At each wheel of a rover that drives in abrasive soil, a cover has to clamp the outer rings of two bearings and keep grit off them. Take the outer bearing's outer face as zero and count outward. The bearing is 21 mm across, and its outer ring's face begins at 18.8 mm. The fixed housing has an M25 x 1 male thread from -9 to -0.3 and a flange at -11. A 14 mm shaft turns in the middle as far as 5.5, where it widens to 24 mm. Round it all turns the wheel's hub, with a bore of 30 mm from -8 to 5.8. A felt ring, 20 x 13.2 x 2 mm, is to be housed. On a side slope the wheel may pull outward with 27 N. The yearly need is 20.

One turned piece in 6061 does both jobs. Thread, clamping land and felt groove are cut in one chucking, so the felt runs true to the shaft.

It screws onto the housing and bottoms on the bearing before the thread runs out. A 0.5 mm recess of 19.3 mm diameter keeps it off everything but the outer ring. Beyond that, a groove 1.6 mm wide squeezes the 2 mm felt by 20%, and the bore of 14.6 mm leaves 0.3 mm round the shaft.

The outside is 28 mm. That leaves a 1.5 mm wall over the thread and a 1 mm gap to the hub, a long narrow path that grit must pass before it meets the felt. The cap ends at 5, half a millimetre short of the shaft's flange. Two flats, 26 mm across and 4 mm long, take a thin spanner.

The model, in build123d:

```python
"""Nose cap. Screws onto the housing, clamps the bearings' outer rings and holds the felt.

z runs outward along the shaft; the outer bearing's outer face is at z = 92.
"""

from build123d import *

NOSE_THREAD = 25
NOSE_RELIEF = 2
BEARING_W = 5
BEARING_AT, SPACER_L, SHOULDER_BORE = 76, 6, 19.3
BEARINGS_END = BEARING_AT + 2 * BEARING_W + SPACER_L
CAP_D, CAP_AT, CAP_END, CAP_BORE, CAP_FLATS, CAP_FLATS_L = 28, 84.5, 97, 14.6, 26, 4
FELT_D = 20
FELT_GROOVE = 1.6
FELT_AT = 94
HIGH = (Align.CENTER, Align.CENTER, Align.MAX)


def rounded(points):
    """A face through (x, y) or (x, y, corner radius) points."""
    with BuildSketch(mode=Mode.PRIVATE) as face:
        with BuildLine():
            Polyline(*[p[:2] for p in points], close=True)
        make_face()
        for x, y, r in (p for p in points if len(p) == 3):
            fillet(face.vertices().sort_by_distance((x, y, 0))[0], r)
    return face.sketch


def half_section(points):
    """A face of (radius, z) points, to revolve about z."""
    return Plane.XZ * rounded(points)


r, thread, bore, land = CAP_D / 2, NOSE_THREAD / 2, CAP_BORE / 2, SHOULDER_BORE / 2
with BuildPart() as cap:
    revolve(half_section([
        (thread, CAP_AT), (r - 0.3, CAP_AT), (r, CAP_AT + 0.3), (r, CAP_END - 0.5), (r - 0.5, CAP_END), (bore, CAP_END),
        (bore, FELT_AT + FELT_GROOVE), (FELT_D / 2, FELT_AT + FELT_GROOVE), (FELT_D / 2, FELT_AT), (bore, FELT_AT), (bore, BEARINGS_END + 0.5),
        (land, BEARINGS_END + 0.5), (land, BEARINGS_END), (thread + 0.1, BEARINGS_END), (thread + 0.1, BEARINGS_END - NOSE_RELIEF),
        (thread, BEARINGS_END - NOSE_RELIEF)]), Axis.Z)
    with Locations(*[(0, side * (CAP_FLATS / 2 + 1), CAP_END) for side in (-1, 1)]):  # spanner flats
        Box(CAP_D, 2, CAP_FLATS_L, align=HIGH, mode=Mode.SUBTRACT)

result = cap.part
```
